In a powered prosthetic finger the near segment is nylon, which would creep round its pins, so a pair of reinforcements must carry them; 1,200 are needed a year. From the knuckle's centre, with y towards the palm and z along the finger, the pressed-in pins are 3 mm at (0, 0), 2.5 mm at (5.95, 5.35), where the drive pulls, and 2.5 mm at (0, 42), the middle joint. Each reinforcement slides in from the knuckle's end into a slot 1.8 mm wide and takes up to 500 N at the drive's pin, acting up to 8 mm off the knuckle and balanced by a load at the middle joint.

Three pins in one plane and a 1.8 mm slot call for a flat plate. I take 1.52 mm sheet of 7075-T6, laser-cut. A laser edge is too rough for a press fit, so the holes are drilled and reamed together in one jig, to 2.99 mm and 2.49 mm.

At the drive's pin, 500 N on 2.49 × 1.52 mm is 132 MPa, well below the alloy's yield.

Bending sets the outline. The pull gives 500 × 8 = 4,000 N mm, balanced by 95 N at the middle joint. At z = 18.6, where the web runs out, the plate is 6.0 mm wide and carries 95.2 × 23.4 = 2,230 N mm, or about 245 MPa, half of yield. Nearer the knuckle a web fills the corner out to the drive's pin.

The eyes have radii of 3.3 mm at the knuckle and 2.6 mm at the other two, leaving at least 1.3 mm round each hole.

CAD program (build123d, mm):

```python
"""Finger plate. Two of these lie in each near segment, and carry its three pins in metal.
Drawn flat from the knuckle's centre: x is towards the palm (the brief's y), y along the finger (its z)."""

import math
from build123d import *

PRESS = 0.02  # twice what a reamed hole is under the pin that is pressed into it
NEAR_LENGTH = 42
KNUCKLE_PIN = 3
MIDDLE_PIN = 2.5
CRANK = polar(8, 42)
SIDE_PLATE_T = 1.52
SIDE_PLATE_EYES = (3.3, 2.6)
SIDE_PLATE_WAIST = (3, 18)


def polar(radius, angle, about=(0, 0)):
    return about[0] + radius * math.cos(math.radians(angle)), about[1] + radius * math.sin(math.radians(angle))


def bearing_of(a, b):
    return math.degrees(math.atan2(b[1] - a[1], b[0] - a[0]))


def figure(*corners):
    """A polygon through the corners, whichever way round they are given."""
    area = sum(a[0] * b[1] - a[1] * b[0] for a, b in zip(corners, corners[1:] + corners[:1]))
    return Face(Wire.make_polygon(corners if area > 0 else corners[::-1]))


def lobes(*eyes):
    """A lever's outline: circles (centre, radius), each joined to the next by its tangents."""
    with BuildSketch() as lever:
        for (a, ra), (b, rb) in zip(eyes, eyes[1:]):
            way, spread = bearing_of(a, b), math.degrees(math.acos((ra - rb) / math.dist(a, b)))
            with BuildLine():
                back = ThreePointArc(*(polar(ra, way + turn, a) for turn in (spread, 180, -spread)))
                front = ThreePointArc(*(polar(rb, way + turn, b) for turn in (-spread, 0, spread)))
                Line(back @ 1, front @ 0)
                Line(front @ 1, back @ 0)
            make_face()
    return lever.sketch


def side_plate_outline(length, grow=0):
    (hub, eye), (y, z) = (r + grow for r in SIDE_PLATE_EYES), SIDE_PLATE_WAIST
    with BuildSketch() as plate:
        add(lobes((CRANK, eye), ((0, 0), hub), ((0, length), eye)))
        add(lobes((CRANK, eye), ((y - SIDE_PLATE_EYES[1], z), eye)))
        add(figure((0, 0), CRANK, (0, z)))
    return plate.sketch


length = NEAR_LENGTH

with BuildPart() as plate:
    extrude(side_plate_outline(length), SIDE_PLATE_T)
    Hole((KNUCKLE_PIN - PRESS / 2) / 2)
    with Locations(CRANK, (0, length)):
        Hole((MIDDLE_PIN - PRESS / 2) / 2)

result = plate.part
```
